When a delivery robot creeps into a wall, the first thing to touch should be soft and should close a switch. Datum: floor midway between the wheels; y rearward, z up, mm.
- The robot's next foremost point is its screen, at y -231. The screen is broad: the lower corners of its front are at about (±137, y -228).
- A pressure strip, 9.5 high from z 42, lies against the front cover's foot. It must close within 3 of travel.
- The front cover is an oval, 378 wide, with its front at y -212; it has 6.2 mm holes at (±30, z 76).
- Floor plate: underside at z 41, M4 threads at (±157, -130) and (±169, -99).
- The side covers begin at y -92, with their top edge at z 58.
- Sills of 5 mm pass underneath. Kicks, mops and chair legs are daily business.
- 3,000 a year.

The band must give at the nose and hold at its ends. TPU does both in one moulding: it flexes, springs back and stands kicks, where a rigid plastic would pass the blow on or crack.

The wall is 2.6 mm thick. In the middle it runs forward to y -239, 8 mm ahead of the screen, and leaves a hollow that the pressure strip fills. The hollow opens to the rear, so a slide in the mould forms it.

A nose as round as the cover would lead only when the wall is met almost square. At 10 degrees off square the screen's corner reaches 137 sin 10° + 228 cos 10° = 248 mm toward the wall, and a round nose only 55 sin 10° + 236 cos 10° = 242 mm. The screen would then strike first, by 6 mm, and no switch would close. So the nose is squared out: it runs almost straight to (±129, y -238) and turns its corners at about (±156, y -227). At 10 degrees it reaches 129 sin 10° + 238 cos 10° = 257 mm, 9 mm more than the screen. Up to 60 degrees it stays at least 5 mm ahead, and the strip needs 3.

At x ±150 the cover's foot lies 70 mm behind the nose's face, against 27 mm in the middle. So the strip also needs a stiff block behind it on each side; without one the corner would fold back and the strip could stay open. Two changes are asked of the neighbours' designers:
- The strip follows the inside of the nose out to x ±150. It is backed by the cover's foot as far as x ±70, and by the blocks from there on.
- Each block is folded from 3 mm steel. Its upright face stands at y -212, from x 70 to 150 on its side, up to z 52. Its foot lies under the floor plate, ahead of y -140, and clears the front castor, which swings within 41 mm of (±83, y -150). Two M4 screws hold it, for which the floor plate needs threads at (±130, -162) and (±146, -147). The blocks come off before the front cover does.

Above the nose a ledge leads back to a band that lies close to the front cover, up to z 83. Two pegs of about 6 mm in the cover's holes keep this band from shifting up, down or sideways. Plain pegs would sit loose, and a mop that hooks the nose could draw them out forward. So each peg has a 7.5 mm head behind the cover's 3 mm wall, with a square shoulder that overlaps the 6.2 mm hole by 0.65 mm all round. TPU is soft enough to be pushed through the hole, and the head's tapered tip leads it in. The mould's slide is split at the pegs' mid-height: its upper half lifts off first, and the soft heads then spring out of the lower one. Nothing fixes the nose itself, so it can move. Toward the sides the top edge falls to z 58, in line with the next covers.

At each end a lug 3 mm thick goes under the floor plate with two M4 screws in 5.2 mm holes. The foot is at z 38, well above a sill.

CAD program (build123d, mm):

```python
"""Bumper. Screwed under the floor plate at its two ends, and pegged into the front shell above the nose, which is free to give."""

import math
from itertools import accumulate
from build123d import *

SEAM = 0.3
SUB = Mode.SUBTRACT
BASE_PLANS = [(40, 189.3, 213, 224.5, 2.7, 2.62), (120, 188.5, 206, 223, 2.63, 2.6), (127, 188.4, 205.5, 221, 2.62, 2.58),
              (142, 188.2, 204, 211.5, 2.61, 2.52), (150, 188.1, 203.5, 209.5, 2.6, 2.5), (172, 187.8, 202, 209.2, 2.58, 2.5),
              (206, 187.4, 188, 208.8, 2.65, 2.5), (390, 185.4, 181.5, 206.8, 2.75, 2.5)]
SHELL_FOOT = 52
SIDE_SEAM = -92
SKIRT_FOOT = 38
SKIRT_TOP = 58
BUMPER_TOP, BUMPER_LEDGE, BUMPER_WALL = 83, 68, 2.6
# The nose's right half, from the middle to the side. It stands 8 ahead of the screen, and its strip closes within 3; its square corners lead the screen's when a wall is met askew.
BUMPER_NOSE = [(0, -236), (33, -236), (66, -236), (98, -236), (128, -235), (153, -225), (167, -180), (178, -112)]
BUMPER_PEGS = [(-30, 76), (30, 76)]
PEG_D = 6
PEG_HEAD, PEG_HEAD_Y = 7.5, -205.5  # the head's shoulder stands just behind the front shell's wall
LUG_END = -138
FLOOR_Z = 41


def sin(degrees):
    return math.sin(math.radians(degrees))


def cos(degrees):
    return math.cos(math.radians(degrees))



def row_at(table, at):
    """The row of a table at this value of its first column."""
    low, high = next(((a, b) for a, b in zip(table, table[1:]) if at <= b[0]), table[-2:])
    t = max((at - low[0]) / (high[0] - low[0]), 0)
    return [a + (b - a) * t for a, b in zip(low[1:], high[1:])]


def oval(half, front, rear, n, inset=0.0, straight=0, steps=10):
    """The right half of a full-cornered oval as points from -y to +y. n: 2 is an ellipse, 5 nearly square."""
    points = []
    for k in range(-steps, steps + 1):
        length, power = (front, rear)[k > 0], n[k > 0] if isinstance(n, tuple) else n
        c, s = abs(cos(90 * k / steps)), abs(sin(90 * k / steps))
        r = (c ** power + s ** power) ** (-1 / power)
        normal = Vector((c * r) ** (power - 1) / half, (s * r) ** (power - 1) / length).normalized()
        x, y = half * c * r - inset * normal.X, length * s * r - inset * normal.Y + straight
        if k == 0 and straight:
            points += [(x, straight * t / 2) for t in range(-2, 3)]
        else:
            points.append((round(x, 9), math.copysign(y, k)))
    return points


def lifted(points, z, y=0):
    return [Vector(p[0], p[1] + y, z) for p in points]


def knots(points):
    return [0, *accumulate((b - a).length for a, b in zip(points, points[1:]))]


def half_ring(points, spacing):
    """A spline through the points, which leaves the middle plane squarely."""
    ways = [(points[i + 1] - points[i]) / (spacing[i + 1] - spacing[i]) for i in (0, -2)]
    ways = [Vector(ways[0].length, 0, 0), Vector(-ways[1].length, 0, 0) if points[-1].X < 1e-6 else ways[1]]
    return Edge.make_spline(points, ways, parameters=spacing, scale=False)


def ring(points, spacing=None):
    """A closed wire from its right half."""
    right = half_ring(points, spacing or knots(points))
    return Wire([right, right.mirror(Plane.YZ)])


def hull(*bands):
    """A symmetric solid skinned through bands of half rings: smooth within a band, creased between bands.
    Half rings that stop short of the middle plane are bridged straight across."""
    spacing = knots(bands[0][0])
    right = [Shell.make_loft([Wire([half_ring(points, spacing)]) for points in band], ruled=len(band) == 2).face() for band in bands]
    if bands[0][0][0].X > 1e-6:
        edges = [(edge, edge @ 0.5) for face in right for edge in face.edges()]
        free = [edge for edge, middle in edges if sum((middle - other).length < 0.01 for _, other in edges) == 1]
        ends = [Face.make_surface_from_curves(edge, edge.mirror(Plane.YZ)) for edge in free]
    else:
        ends = [Face(ring(points, spacing)) for points in (bands[0][0], bands[-1][-1])]
    return Solid(Shell([*right, *(face.mirror(Plane.YZ) for face in right), *ends])).fix()


def skin(inset, *bands):
    """The hull through these bands: smooth where it shows, and from ring to ring on the hidden side of a wall."""
    return hull(*(pair for band in bands for pair in zip(band, band[1:]))) if inset else hull(*bands)


def across(*corners, radius=0, reach=400):
    """A block that runs through the robot from side to side; its section has corners (y, z) or (y, z, radius)."""
    with BuildPart() as block:
        with BuildSketch(Plane.YZ) as section:
            Polygon(*[c[:2] for c in corners], align=None)
            for c in corners:
                if r := c[2] if len(c) > 2 else radius:
                    fillet(section.vertices().sort_by_distance(c[:2])[0], r)
        extrude(amount=reach, both=True)
    return block.part


def side_of(plane, size=2000):
    """All that lies in front of a plane."""
    return Solid.make_box(size, size, size, Plane(plane.from_local_coords((-size / 2, -size / 2, 0)), plane.x_dir, plane.z_dir))


def behind(y):
    return side_of(Plane((0, y, 0), (1, 0, 0), (0, 1, 0)))


def peg(at, way, d, length, draft=0.0):
    """A pin from a point along a direction; with draft it grows that way."""
    plane = Plane(at, z_dir=way)
    if draft:
        return Solid.make_cone(d / 2, d / 2 + length * math.tan(math.radians(draft)), length, plane)
    return Solid.make_cylinder(d / 2, length, plane)


UP = Vector(0, 0, 1)
DOWN = Vector(0, 0, -1)
REARWARD = Vector(0, 1, 0)
LOOSE_M4 = 5.2  # in the wide covers, for the scatter of their shrinkage


def through(seats, way, d=4.5, length=5):
    return [peg(Vector(seat) - way * 0.5, way, d, length) for seat in seats]


def base_plan(z, inset=0.0):
    half, front, rear, *n = row_at(BASE_PLANS, z)
    return oval(half, front, rear, tuple(n), inset)


def round_the_base(z, inset, stations):
    """Places for screws on both sides, at these stations of the plan."""
    return [(side * round(x), round(y)) for side in (-1, 1) for x, y in (base_plan(z, inset)[k] for k in stations)]


def nose_plan(z, inset, share=1.0):
    """The base's plan, drawn forward into the bumper's square nose."""
    plan, (x, y) = base_plan(z, inset), BUMPER_NOSE[1]
    path = [(-x, y), *BUMPER_NOSE, base_plan(z)[len(BUMPER_NOSE)]]
    for k, (before, point, after) in enumerate(zip(path, path[1:], path[2:])):
        along = (Vector(after) - Vector(before)).normalized()
        nose = (point[0] - inset * along.Y, point[1] + inset * along.X)
        plan[k] = tuple(a + (b - a) * share for a, b in zip(plan[k], nose))
    return plan


def bumper_body(inset=0.0):
    band, drop = -BUMPER_WALL - SEAM + inset, inset * 0.9
    nose = [(band - 0.2, 1, SKIRT_FOOT - inset) if inset else (band + 0.6, 1, SKIRT_FOOT), (band, 1, SKIRT_FOOT + 4)]
    ledge = [(band + 0.4, 0.95, 60 - drop), (band + 0.45, 0.88, 64.5 - drop), (band + 0.5, 0.58, 67 - drop), (band + 0.55, 0.3, BUMPER_LEDGE + 0.3 - drop), (band + 0.6, 0.05, BUMPER_LEDGE + 1.3 - drop)]
    rings = [lifted(nose_plan(SHELL_FOOT, i - 0.3, share), z) for i, share, z in nose + ledge] + [lifted(base_plan(BUMPER_TOP, band), BUMPER_TOP + 5 + inset)]
    return skin(inset, rings[:2], rings[1:3], rings[2:7], rings[6:])


def over_bumper():
    return across((-400, BUMPER_TOP), (-136, BUMPER_TOP, 10), (-108, SKIRT_TOP, 10), (400, SKIRT_TOP), (400, 400), (-400, 400))


BUMPER_SEATS = [(x, y, SKIRT_FOOT) for x, y in round_the_base(SHELL_FOOT, 10, (6, 7))]

with BuildPart() as bumper:
    add(bumper_body())
    with BuildPart(mode=SUB):
        add(bumper_body(BUMPER_WALL))
        with BuildSketch(Plane.XY.offset(FLOOR_Z)):  # lugs
            Polygon((200, SIDE_SEAM + 5), (166, SIDE_SEAM + 5), (146, LUG_END), (200, LUG_END), align=None)
            mirror(about=Plane.YZ)
        extrude(amount=10, dir=DOWN, mode=SUB)
        add([peg((x, -215, z), REARWARD, PEG_D + 0.2, 10, -1) for x, z in BUMPER_PEGS], mode=SUB)
        add([peg((x, PEG_HEAD_Y, z), REARWARD, PEG_HEAD, 5.5, -14) for x, z in BUMPER_PEGS], mode=SUB)
    add([over_bumper(), behind(SIDE_SEAM - SEAM), *through(BUMPER_SEATS, UP, LOOSE_M4)], mode=SUB)

result = bumper.part
```
